The last wheel of a miniature spur gearbox turns the 3 mm output shaft. It sits on a 2.3 mm square on the shaft's end, 2.0 mm long, with its corners rounded to the shaft's diameter. The driving pinion has 10 teeth, module 0.2, 20 degrees and a profile shift of 0.35; it is 2.2 mm long, at 3.675 mm centre distance, and the ratio is 2.6:1. Lengthwise there is 2.1 mm between a bush and the next gear, and a fixed pin stands 2.97 mm from the shaft's axis. The shaft carries 54 mN m in normal running, 108 at a stop, and about 190 on the rare occasions when the output is forced by hand. The maker's gear hobs start at module 0.3. The gearbox is greased but open; 50,000 wheels are wanted yearly.

Ten teeth at 2.6:1 make 26 on the wheel. Module 0.2 is too fine for the hobs, and a square hole would be awkward to cut, so the wheel is moulded from 16MnCr5 powder with its bore in place, sintered and case-hardened.

It takes the square's full 2.0 mm as face width. The forced load of 190 mN m is 190 / 2.65 = 72 N at the teeth, or 72 / (2.0 x 0.2 x 0.35) = 510 MPa at the root before notch effects. Fully rounded roots keep those small. A profile shift of 0.05 suits the given centre distance, and the tips reach 2.81 mm, clear of the fixed pin.

A press fit would put tension in the rim, which is only 0.86 mm deep between the bore's corners and the tooth roots. The bore is therefore 2.33 mm and slips on. The square carries the torque, and retaining compound keeps the wheel in place.

The model, in CadQuery:

```python
"""Shaft wheel. It slips onto the shaft's square, so that its rim carries no stress from a press fit."""

import math
import cadquery as cq

FINE_M, LAST_M, PRESSURE_ANGLE = 0.15, 0.2, 20  # finer than the hobs go, so the gears are moulded from powder
STAGES = [(FINE_M, 12, 25, 0.35, -0.35), (FINE_M, 9, 34, 0.45, -0.45), (FINE_M, 12, 35, 0.35, -0.35), (FINE_M, 11, 38, 0.4, -0.4), (LAST_M, 10, 26, 0.35, 0.05)]
ADDENDUM, DEDENDUM, TIP_LAND = 1.0, 1.25, 0.4  # in modules; a tip is cut back until it is this wide
BACKLASH = 0.03
SHAFT_WHEEL, SEAT_SQUARE = (1.05, 3.05), 2.3
RUN_PLAY = 0.03
SHAFT_D = 3.0


def polar(r, degrees):
    return (r * math.cos(math.radians(degrees)), r * math.sin(math.radians(degrees)))


def involute(angle):
    return math.tan(angle) - angle


def half_tooth(module, teeth, shift, radius, thinned=0.0):
    """Half the angle, in radians, that a spur tooth spans at this radius."""
    alpha, pitch_r = math.radians(PRESSURE_ANGLE), module * teeth / 2
    thick = module * (math.pi / 2 + 2 * shift * math.tan(alpha)) - thinned
    return thick / (2 * pitch_r) + involute(alpha) - involute(math.acos(min(1, pitch_r * math.cos(alpha) / radius)))


def tip_radius(module, teeth, shift, thinned):
    radius = module * (teeth / 2 + shift + ADDENDUM)
    while 2 * radius * half_tooth(module, teeth, shift, radius, thinned) < TIP_LAND * module:
        radius -= module / 100
    return radius


def foot_radius(module, teeth, shift, thinned, root_r, base_r):
    """Where the flanks run into a fully rounded root: the circle that touches both of them and the root circle."""
    round_r = 0
    for _ in range(20):
        centre_r = root_r + round_r
        unwound = math.sqrt(max(centre_r ** 2 - base_r ** 2, 0))
        if unwound > round_r:
            round_r = base_r * (math.pi / teeth - half_tooth(module, teeth, shift, centre_r, thinned))
        else:
            round_r = centre_r * math.sin(math.pi / teeth - half_tooth(module, teeth, shift, base_r, thinned))
    return math.hypot(base_r, unwound - round_r) if unwound > round_r else math.sqrt(centre_r ** 2 - round_r ** 2)


def spur_outline(plane, module, teeth, shift, thinned=BACKLASH / 2):
    """Involute teeth with round roots; the first tooth points along +x."""
    base_r, root_r = module * teeth / 2 * math.cos(math.radians(PRESSURE_ANGLE)), module * (teeth / 2 + shift - DEDENDUM)
    tip_r, foot_r = tip_radius(module, teeth, shift, thinned), foot_radius(module, teeth, shift, thinned, root_r, base_r)
    radial = base_r - foot_r > module / 10
    start_r = base_r if radial else foot_r
    flank = [(r, math.degrees(half_tooth(module, teeth, shift, r, thinned))) for r in (start_r, (start_r + tip_r) / 2, tip_r)]
    foot, step = flank[0][1], 360 / teeth
    outline = plane.moveTo(*polar(foot_r, -foot))
    for at in (k * step for k in range(teeth)):
        rise, fall = [polar(r, at - half) for r, half in flank], [polar(r, at + half) for r, half in flank]
        if radial:
            outline = outline.lineTo(*rise[0])
        outline = outline.threePointArc(rise[1], rise[2]).lineTo(*fall[2]).threePointArc(fall[1], fall[0])
        if radial:
            outline = outline.lineTo(*polar(foot_r, at + foot))
        outline = outline.threePointArc(polar(root_r, at + step / 2), polar(foot_r, at + step - foot))
    return outline.close()


def wheel_outline(plane, stage):
    module, _, teeth, _, shift = STAGES[stage]
    return spur_outline(plane, module, teeth, shift)


def square_bore(plane, length):
    square = plane.rect(SEAT_SQUARE + RUN_PLAY, SEAT_SQUARE + RUN_PLAY).extrude(length)
    return cq.Workplane(plane.plane).circle(SHAFT_D / 2).extrude(length).intersect(square)


front, back = SHAFT_WHEEL
wheel = wheel_outline(cq.Workplane("XY", origin=(0, 0, front)), 4).extrude(back - front)
wheel = wheel.cut(square_bore(cq.Workplane("XY", origin=(0, 0, front)), back - front))

result = wheel
```
